An opening in the side of a control box gives users access to two plug-in terminals. Most never use them, so it needs a removable cover.

The opening is 120 mm wide and 70 mm high, with 3 mm corners, in flat steel sheet. From its centre, M4 screw holes lie at (±67, ±34) and (0, ±41) mm. The cover goes against the inside of the wall. There, flat room reaches 80 mm to each side of the centre, 51 mm down and at least 60 mm up. It is put in through the box's open front.

It bears no load beyond a push of the hand. It should keep out dust and fingers, and a user may later cut it for a cable gland. Yearly need: 1,000.

A flat plate is enough, so it is only laser-cut, from 1.5 mm DC01, and never folded. That thickness resists a hand over a 120 × 70 mm opening and can still be cut with a hole punch for a gland.

The outline is 146 × 94 mm with 5 mm corners. It overlaps the opening by 13 mm at the sides and 12 mm above and below, which covers the gap to dust and fingers. Every screw centre lies at least 6 mm from the edge.

Six 4.5 mm holes give the M4 screws half a millimetre of play. The two in the middle hold the long edges, which would otherwise span 134 mm between screws.

The pattern is symmetrical both ways, so the plate can't be fitted wrongly.

CAD program (FreeCAD, mm):

```python
"""Blanking plate. The opening's centre lies at BLANK_AT, not at the origin; z = 0 is the face against the wall."""

import FreeCAD as App
import Part
from FreeCAD import Vector

CLEAR = {3: 3.4, 4: 4.5, 5: 5.5, 6: 6.6, 8: 8.5}
BOX_SHEET = 1.5
BLANK = (146, 94)
BLANK_SCREWS = (134, 68)
BLANK_AT = (91, 53)
BLANK_SCREW_SPOTS = [(BLANK_AT[0] + i * BLANK_SCREWS[0] / 2, BLANK_AT[1] + k * (BLANK_SCREWS[1] / 2 + 7 * (i == 0))) for i in (-1, 0, 1) for k in (-1, 1)]

corner = Vector(BLANK_AT[0] - BLANK[0] / 2, BLANK_AT[1] - BLANK[1] / 2, 0)
plate = Part.makeBox(BLANK[0], BLANK[1], BOX_SHEET, corner)
plate = plate.makeFillet(5, [e for e in plate.Edges if e.BoundBox.ZLength > BOX_SHEET / 2])

holes = [Part.makeCylinder(CLEAR[4] / 2, BOX_SHEET + 2, Vector(x, y, -1)) for x, y in BLANK_SCREW_SPOTS]
plate = plate.cut(holes)

result = plate
Part.show(result)
```
